The frame of a robot's wire feeder carries welding voltage, while the steel shelf under it is earthed; this part lies between them. With one fixing screw as datum, the other three are at (0, 84), (152, 84) and (152, 50) mm. The shelf spans x = −12 to 164 and y = −17 to 93 mm, and the feeder's foot overhangs it at both ends. Each M6 screw is earthed and wears an insulating sleeve, 8.8 mm outside, which must reach into this part. Round the outer edge, where metal dust settles, the path over the surface from foot to shelf must be at least 8 mm. Up to 10 kg stands on it, shaken by the arm, and the screws' clamping force passes through it for years. Each year takes 1,500.

Clamping force for years rules out soft plastics, which creep and let the screws go slack. Phenolic laminate is stiff, insulates well and comes as flat sheet.

The sheet is 3 mm thick and stands out 6 mm beyond the shelf on every side, so it measures 188 × 122 mm. Where the live foot overhangs, current creeping over the surface must go down the 3 mm edge and back along the 6 mm underside. That is 9 mm, against the 8 mm asked. The corners have an 8 mm radius, since sharp ones would chip.

Four 9 mm holes let the 8.8 mm sleeves enter the sheet, so no bare screw faces the live frame. Inside the holes, closed to dust, the path to the shelf is only 3 mm. The outline and holes are routed. A laser would be quicker, but it chars the cut edge, and the char conducts exactly where the edge has to insulate.

CAD program (OpenSCAD, mm):

```openscad
// Feeder insulator. The brief's datum screw is at (-2, -40) here, and the face on the shelf is at z = 0.

$fn = 96;

eps = 0.5;

feeder_screws = [[-2, 44], [150, 44], [150, 10], [-2, -40]];
feeder_insulation = 3;
bush_hole = 9;
corner_radius = 8;

// A rectangle between two opposite corners, with rounded corners.
module oblong(x0, y0, x1, y1, radius) {
    translate([x0 + radius, y0 + radius])
        offset(r = radius)
            square([x1 - x0 - 2 * radius, y1 - y0 - 2 * radius]);
}

difference() {
    linear_extrude(feeder_insulation)
        oblong(-20, -63, 168, 59, corner_radius); // it stands 6 mm beyond the earthed shelf all round

    for (spot = feeder_screws)
        translate([spot[0], spot[1], -eps])
            cylinder(d = bush_hole, h = feeder_insulation + 2 * eps);
}
```
